Inside a servo motor, leads rise from the winding into a terminal box through two windows in the box's floor. Below the front window runs a brake. The part shuts the window and grips the leads, so that nobody can push slack or drop a screw into the brake. One design should serve both windows, which makes 24,000 a year.

Each window is 19 mm across the motor and 16 along it, with 4 mm corners. The floor is curved: its upper face has a radius of 36 mm about the motor's axis, which lies 5 mm to the right of the window's middle. The floor is 2.5 mm thick at the front window and 3.4 at the rear.

From the middle (right, rearward), the front window passes three phase leads of 1.7 mm each at (0, -4.5), a thermistor pair at (5.5, -4.5) and a brake pair at (6, 5). The rear one, turned by half a turn, passes a single sleeved bundle of about 3.5 mm in the phases' place. Expect 120 °C. The leads are already threaded when it is fitted.

It must snap in by hand, grip wires and stand 120 °C for years, so I press it from silicone.

The waist fills the 19 x 16 window. A flange, 1.2 mm wider all round and 1.3 thick, rests on the floor from above, and a barb 0.4 proud catches below. All faces that meet the floor follow its curve about the motor's axis, as a flat flange would stand off at the edges.

The waist is 3.4 mm high, which suits the thicker floor. In the thinner one the grommet can lift by 0.9, and the flange still covers the gap.

The holes are 3.3, 2 and 1.8 mm, tight on their bundles. A knife slit from each hole to the rim lets in leads that are already threaded, and the window closes it again. At the rear window the two small holes stay empty. They are too small for an M3 screw, and one mould serves both places.

The part in FreeCAD (millimetres):

```python
"""Lead grommet. Shuts a window in the box's floor and grips the leads, so that no slack can be pushed back toward the rotor."""

import FreeCAD as App
import Part
from FreeCAD import Vector

BODY = 81
SEAT_Y = 44  # top of the terminal box's seat
BOX_VAULT = 36
WINDOW, WINDOWS = (19, 16, 4), [(-5, 163.5), (5, 218.5)]  # width, length, corner, and X, Z: for the power and the feedback leads
LEAD_HOLES = [(0, -4.5, 3.3), (5.5, -4.5, 2), (6, 5, 1.8)]  # X, Z from the window's middle, and diameter: phases or link, thermistor, brake
LEAD_RIM, LEAD_BARB, LEAD_RADII = 1.2, 0.4, (31.8, 32.6, 37.3)  # the lead grommet's flange and barb; its inner face, the barb's back and its outer face


def vault(inner, outer):
    """A shell about the motor's axis, seen from the front window's middle."""
    start = Vector(-WINDOWS[0][0], 0, -BODY)
    return Part.makeCylinder(outer, 2 * BODY, start).cut(Part.makeCylinder(inner, 2 * BODY, start))


def block(width, length, corner):
    """An upright block from the motor's axis to the seat, with rounded corners."""
    box = Part.makeBox(width, SEAT_Y, length, Vector(-width / 2, 0, -length / 2))
    return box.makeFillet(corner, [e for e in box.Edges if e.BoundBox.YLength > SEAT_Y / 2])


# A knife slit from each hole to the rim lets the leads in; it closes in the window and isn't drawn
(width, length, corner), (inner, barb, outer) = WINDOW, LEAD_RADII
layers = []
for more, under, over in ((LEAD_BARB, inner, barb), (0, barb, BOX_VAULT), (LEAD_RIM, BOX_VAULT, outer)):
    layers.append(block(width + 2 * more, length + 2 * more, corner + more).common(vault(under, over)))
grommet = layers[0].multiFuse(layers[1:]).removeSplitter()
for x, z, diameter in LEAD_HOLES:
    grommet = grommet.cut(Part.makeCylinder(diameter / 2, SEAT_Y, Vector(x, 0, z), Vector(0, 1, 0)))

result = grommet
Part.show(result)
```
